We need the bearing between the fixed and turning halves of a prosthetic hand's wrist, 1,000 a year. It turns by hand, dry, through 175° each way.

Datum is the end face of the fixed neck.
- Neck: bore Ø32, 5.3 mm deep from that face.
- Turning hub: journal Ø29.85, reaching 4.9 mm into the neck. Its flange, Ø40, runs 1.4 mm above the face.
- Two Ø1.5 stop pins, one fixed and one turning, meet in that 1.4 mm gap on a radius of 18.3 mm. Stay clear of them.

A spring presses the hub's flange toward the neck with 510 N. Your face should give at least 1 N m of smooth friction, and the journal should have less than 0.1 mm of play. The bush must not turn in the neck.

One piece can do both jobs: a sleeve guides the journal and a flange takes the spring. Acetal runs dry on metal without grabbing, and it turns from rod in one set-up.

The sleeve is Ø32.08, a press fit in the neck. The press closes the Ø30 bore by about 0.08, which leaves the journal 0.07 mm of play. It is 4.9 mm long, as far as the journal reaches, with a lead-in chamfer for pressing.

The flange is 1.4 mm thick and fills the gap. At Ø34.6 it stays 0.25 mm inside the stop pins. Its inner edge is chamfered, so contact runs from radius 15.4 to 17.3 mm: 510 N on 195 mm² is 2.6 MPa. Friction is 510 N × 16.4 mm × 0.15 to 0.20 = 1.25 to 1.7 N m.

CAD program (build123d, mm):

```python
"""Wrist bush. The neck's end face, the datum, lies at z = -7.1; the sleeve runs from it toward -z, into the neck."""

import cmath
import math
from build123d import *

NECK_END = -7.1
NECK_BORE = 32
JOURNAL_D = 30
HUB_END = -12
HUB_FLANGE = (-5.7, -3.7)


def xy(p):
    return p.real, p.imag


def filled(edges, plane):
    face = Face(Wire(edges))
    return plane * (face if face.normal_at().Z > 0 else -face)


def outline(corners, plane=Plane.XY):
    """A polygon of corners (x, y) or (x, y, radius)."""
    points, turns, edges = [complex(*c[:2]) for c in corners], [], []
    for k, (p, corner) in enumerate(zip(points, corners)):
        if len(corner) == 2:
            turns.append((p, None, p))
            continue
        back, on = ((q - p) / abs(q - p) for q in (points[k - 1], points[(k + 1) % len(points)]))
        half = abs(cmath.phase(on / back)) / 2
        leg, sag = corner[2] / math.tan(half), corner[2] / math.sin(half) - corner[2]
        turns.append((p + back * leg, p + (back + on) / abs(back + on) * sag, p + on * leg))
    for (a, mid, b), following in zip(turns, turns[1:] + turns[:1]):
        if mid is not None:
            edges.append(Edge.make_three_point_arc(xy(a), xy(mid), xy(b)))
        if abs(following[0] - b) > 1e-6:
            edges.append(Edge.make_line(xy(b), xy(following[0])))
    return filled(edges, plane)


BUSH_D, BUSH_FLANGE_D = NECK_BORE + 0.08, 34.6  # the press closes the bore by as much, which leaves the journal 0.07
profile = [
        (JOURNAL_D / 2, HUB_END), (BUSH_D / 2 - 0.3, HUB_END), (BUSH_D / 2, HUB_END + 0.6), (BUSH_D / 2, NECK_END), (BUSH_FLANGE_D / 2, NECK_END),
        (BUSH_FLANGE_D / 2, HUB_FLANGE[0]), (JOURNAL_D / 2 + 0.4, HUB_FLANGE[0]), (JOURNAL_D / 2, HUB_FLANGE[0] - 0.4),
    ]

with BuildPart() as part:
    revolve(outline(profile, Plane.XZ), Axis.Z)

result = part.part
```
